Three axes of a benchtop positioning stage each need a base bar, 1,200 a year. Measured from one end face, the underside and the centre line, a 12 mm wide guide rail lies 20 mm up, from 1 to 176 mm, on seven M3 screws at 25 mm pitch from 13.5 mm, which reach 4.5 mm below it; a bearing support stands at that height from 182 mm, with M4 screws at 196 mm, 10 mm either side, and 4 mm dowels at 186.5 and 198.5 mm. Plates close both ends, 226 mm apart, each with two M4 screws 10 mm up and out and two dowels 17.1 mm up and out. M4 screws 20 mm apart and dowels at 52 and 142 mm hold it from below, students clamp switches along it, and it bears 565 N of thrust and 16 N m of tipping.

A constant section and some 270 m a year call for extrusion, in 6063-T6. The 40 x 20 mm section has six slots, 4.5 mm at the mouth and 8.4 mm inside, which take M4 nuts for the support, the mounting and the switches.

Under the rail the wall is 4.5 mm thick, the full reach of the M3 screws. A pad 1 mm high is extruded on top; a 12.03 mm seat milled into it leaves a shoulder on each side that keeps the rail straight. The pad ends at 179 mm, clear of the support.

Two 3.3 mm ports run through the bar and are tapped M4, 15 mm deep, for the end plates. The ends are faced, and the dowel holes are reamed to 4.02 mm for a slip fit. Those at the ends lie on the extruded corner holes, 3 mm wide. A reamer alone would follow these and miss the plates' dowels, so they are first milled out to 3.8 mm in true place. Those in the underside find only 1.4 mm of wall, so the clamped joint has to help them.

The model, in FreeCAD:

```python
"""Short profile."""

import FreeCAD as App
import Part
from FreeCAD import Vector

SHORT_STROKE = 100  # of each axis with this bar
LONG_STROKE = 250  # of an axis with a longer bar, which is not built here
OVERRUN = 5  # at each end of a stroke
M3 = (3, 0.5)
M4 = (4, 0.7)
DOWEL_SLIP = 4.02
DOWEL_DEPTH = 5.5
SUPPORT_DOWELS = (4.5, 16.5)  # behind the support's inner face
ADAPTER_DOWELS = (70, 90)  # apart; the second pair is the one in this bar's underside
PROFILE_W, PROFILE_H, PROFILE_R = 40, 20, 0.8
SLOT_PITCH = 20
SLOT_MOUTH, SLOT_W, SLOT_LIP, SLOT_ROOM, SLOT_DEPTH = 4.5, 8.4, 1.4, 5.3, 7.2  # takes M4 nuts
SLOT_CORNER = 0.45  # thickens the diagonal webs
PROFILE_WALL = 1.4
RAIL_WALL = 4.5  # under the rail, for its screws' threads
PORT_D, PORT_DEPTH = 3.3, 15  # screw ports, tapped M4 at both ends; the slots' floors leave 0.8 of wall
CORNER_HOLE = 3
PAD_W, PAD_H = 14.6, 1  # the rail's seat is milled into this pad, which leaves a shoulder on each side
RAIL_SEAT_W, PAD_SHORT_OF = 12.03, 3  # the pad ends PAD_SHORT_OF before the support
CENTRE_LINE = 0.3  # vee along the underside
END_T = 9
MOTOR_PLATE_T = 8
DRIVE_BAY = 52  # from the support's inner face to the motor's flange
CARRIAGE_L = 60
CARRIAGE_W = 40
FLANGE_T = 8
RAIL_PITCH = 25
RAIL_START, RAIL_SHORT_OF = 1, 6  # gaps to the end plate and to the support
Z_HANG = 106  # from the middle of the underside's dowels to the outer face of the end plate at y = 0
NUT_END = CARRIAGE_L + FLANGE_T + M4[0]  # carriage, flange and screw heads
SPAN = LONG_STROKE + NUT_END + 2 * OVERRUN + DRIVE_BAY - MOTOR_PLATE_T - CARRIAGE_W  # between the dowels under the longer bar
SIDES = (-1, 1)
SLOTS = [s * SLOT_PITCH / 2 for s in SIDES]
PORTS = [(x, PROFILE_H / 2) for x in SLOTS]
CORNER_IN = PROFILE_WALL + CORNER_HOLE / 2
PLATE_DOWELS = [(s * (PROFILE_W / 2 - CORNER_IN), PROFILE_H - CORNER_IN) for s in SIDES]  # in the corner holes on the rail's side
PROFILE_SIDE_DOWELS = [s * ADAPTER_DOWELS[1] / 2 for s in SIDES]  # from the middle of the pair
UNDER_DOWELS = {SHORT_STROKE: [Z_HANG - END_T + y for y in PROFILE_SIDE_DOWELS], LONG_STROKE: [CARRIAGE_W / 2, CARRIAGE_W / 2 + SPAN]}

X, Y, Z = Vector(1, 0, 0), Vector(0, 1, 0), Vector(0, 0, 1)


def thread_length(stroke):
    return stroke + NUT_END + 2 * OVERRUN


def profile_length(stroke):
    return thread_length(stroke) + DRIVE_BAY - MOTOR_PLATE_T


def rail_length(stroke):
    return thread_length(stroke) - RAIL_START - RAIL_SHORT_OF


def rail_holes(stroke):
    """From the end face at y = 0."""
    return [RAIL_START + RAIL_PITCH * (k + 0.5) for k in range(rail_length(stroke) // RAIL_PITCH)]


def polygon(points):
    corners = [Vector(u, v, 0) for u, v in points]
    return Part.Face(Part.makePolygon(corners + corners[:1]))


def symmetric(half):
    return polygon(half + [(-u, v) for u, v in reversed(half)])


def disc(diameter, x, y):
    return Part.Face(Part.Wire(Part.makeCircle(diameter / 2, Vector(x, y, 0))))


def profile_section():
    """Drawn in XY and stood up in XZ."""
    mouth, wide, corner = SLOT_MOUTH / 2, SLOT_W / 2, SLOT_CORNER
    flank = [(mouth, 0), (mouth, SLOT_LIP), (wide, SLOT_LIP), (wide, SLOT_ROOM - corner), (wide - corner, SLOT_ROOM),
             (mouth, SLOT_ROOM), (mouth, SLOT_DEPTH - corner), (mouth - corner, SLOT_DEPTH)]
    neck, belly = SLOT_PITCH / 2 - wide - PROFILE_WALL, SLOT_DEPTH
    mid, shoulder = PROFILE_H / 2, SLOT_ROOM - PROFILE_WALL / 2
    void = [(neck, PROFILE_WALL), (neck, mid - shoulder), (belly, mid - shoulder + belly - neck),
            (belly, mid + shoulder - belly + neck), (neck, mid + shoulder), (neck, PROFILE_H - RAIL_WALL)]

    core = Part.makePlane(PROFILE_W - 2 * PROFILE_R, PROFILE_H - 2 * PROFILE_R, Vector(PROFILE_R - PROFILE_W / 2, PROFILE_R, 0))
    outline = core.makeOffset2D(PROFILE_R)  # rounds the corners

    cuts = [disc(CORNER_HOLE, s * (PROFILE_W / 2 - CORNER_IN), y) for s in SIDES for y in (CORNER_IN, PROFILE_H - CORNER_IN)]
    mouths = [(x, 0, 0) for x in SLOTS] + [(x, PROFILE_H, 180) for x in SLOTS] + [(s * PROFILE_W / 2, mid, s * 90) for s in SIDES]
    for x, y, angle in mouths:
        place = App.Placement(Vector(x, y, 0), App.Rotation(Z, angle))
        cuts.append(symmetric(flank).transformed(place.toMatrix()))
    cuts.append(symmetric(void))
    cuts.append(polygon([(-CENTRE_LINE, 0), (CENTRE_LINE, 0), (0, CENTRE_LINE)]))
    cuts += [disc(PORT_D, x, y) for x, y in PORTS]
    return outline.cut(cuts).Faces[0].rotated(Vector(0, 0, 0), X, 90)


def railed_profile(stroke):
    """With the rail's seat and its holes."""
    length = profile_length(stroke)
    pad = Part.makeBox(PAD_W, thread_length(stroke) - PAD_SHORT_OF, PAD_H, Vector(-PAD_W / 2, 0, PROFILE_H))
    bar = profile_section().extrude(Y * length).fuse(pad).removeSplitter()
    seat = Part.makeBox(RAIL_SEAT_W, length, PAD_H, Vector(-RAIL_SEAT_W / 2, 0, PROFILE_H))
    holes = [Part.makeCylinder(M3[0] / 2, RAIL_WALL + 1, Vector(0, y, PROFILE_H), -Z) for y in rail_holes(stroke)]
    return bar.cut(seat).cut(holes)


stroke = SHORT_STROKE

length, support = profile_length(stroke), thread_length(stroke)


def ends(spots):
    """Places on both end faces, each with the direction into the bar."""
    return [(Vector(x, 0, z), Y) for x, z in spots] + [(Vector(x, length, z), -Y) for x, z in spots]


threads = [Part.makeCylinder(M4[0] / 2, PORT_DEPTH, point, inward) for point, inward in ends(PORTS)]
dowels = ends(PLATE_DOWELS)
dowels += [(Vector(0, support + y, PROFILE_H), -Z) for y in SUPPORT_DOWELS]
dowels += [(Vector(0, y, 0), Z) for y in UNDER_DOWELS[stroke]]
dowel_holes = [Part.makeCylinder(DOWEL_SLIP / 2, DOWEL_DEPTH, point, inward) for point, inward in dowels]

result = railed_profile(stroke).cut(threads).cut(dowel_holes).removeSplitter()
Part.show(result)
```
